An open exhaust pipe, 25 mm outside and 22 mm inside, stands upright in the sump of a spin coater's bowl, and needs a cover that lets vapour in but keeps out resist dripping from above. From the pipe's axis, a chuck hub turning at up to 6,000 rpm comes within 18 mm on one side, and on the other a removable liner lifts past with its edge 15.6 mm away; the chuck's underside is at least 38 mm above the pipe's mouth. The cover must come off by hand for cleaning, meets photoresist, PGMEA and acetone at 18 to 25 °C, should not throttle the pipe, and is needed 120 times a year.

This is a small roof with side openings, turned from polypropylene rod. Polypropylene withstands acetone and PGMEA at room temperature, and 120 a year would not repay a mould.

A socket of 25.3 mm slips 8 mm down over the pipe, and a ledge above it rests on the pipe's rim. With 0.15 mm of play all round, it lifts off by hand. The outside is 29 mm, which clears the liner's edge by 1.1 mm and the turning hub by 3.5 mm.

Two 12 mm holes drilled right across make four windows. Together they open 4 x 113 = 452 mm², against 380 mm² in the pipe's bore, so the pipe remains the narrowest place. Their lower edges lie 2 mm above the pipe's rim. The roof is a cone that rises 5 mm to the middle, so drips run to its edge. Were that edge flush with the wall, resist could creep down into the windows, which begin 3 mm below it, and so into the pipe. The wall is therefore turned down to 25 mm outside, from 1.5 to 15.5 mm above the rim: that leaves 1.5 mm of wall under eaves of 2 mm, whose underside falls 1 mm outward to a sharp edge, where drips let go. The shoulder below the windows also falls 1 mm outward, which is steeper than the roof and leaves 1.3 mm of plastic at the socket's inner corner. The roof's tip is 22 mm above the rim, well below the chuck's underside.

The model, in CadQuery:

```python
"""Exhaust cowl. Slips over the exhaust pipe, whose end is the origin: vapour enters at the sides, and the roof's eaves throw drips clear of them."""

import cadquery as cq

EDGE = 0.5
PIPE_WALL = 1.5
EXHAUST_D = 25
COWL_D, COWL_SOCKET, COWL_FIT, COWL_H, COWL_ROOF, COWL_BORE_DEEP, COWL_WINDOW_D, COWL_WINDOW_Z = 29, 8, 0.3, 17, 5, 15, 12, 8
COWL_WAIST_D, COWL_WAIST, COWL_FALL = 25, (1.5, 15.5), 1  # the recess round the windows: its foot and top at the wall, and how far both flanks fall outward


def window(plane):
    """A round bar across the cowl, along the normal of the plane."""
    return cq.Workplane(plane, origin=(0, 0, COWL_WINDOW_Z)).circle(COWL_WINDOW_D / 2).extrude(COWL_D, both=True)


cowl = (
    cq.Workplane("XZ")
    .polyline([
        (0, -COWL_SOCKET), (COWL_D / 2, -COWL_SOCKET),
        (COWL_D / 2, COWL_WAIST[0] - COWL_FALL), (COWL_WAIST_D / 2, COWL_WAIST[0]),
        (COWL_WAIST_D / 2, COWL_WAIST[1]), (COWL_D / 2, COWL_WAIST[1] - COWL_FALL),  # the eaves' edge stays sharp, so that drips let go
        (COWL_D / 2, COWL_H), (0, COWL_H + COWL_ROOF),
    ])
    .close()
    .revolve(360, (0, 0, 0), (0, 1, 0))
    .faces("<Z")
    .workplane()
    .hole(EXHAUST_D + COWL_FIT, COWL_SOCKET)
    .cut(cq.Workplane("XY").circle(EXHAUST_D / 2 - PIPE_WALL).extrude(COWL_BORE_DEEP))
    .faces("<Z")
    .edges(cq.selectors.RadiusNthSelector(0))
    .chamfer(EDGE)
    .cut(window("XZ"))
    .cut(window("YZ"))
)

result = cowl
```
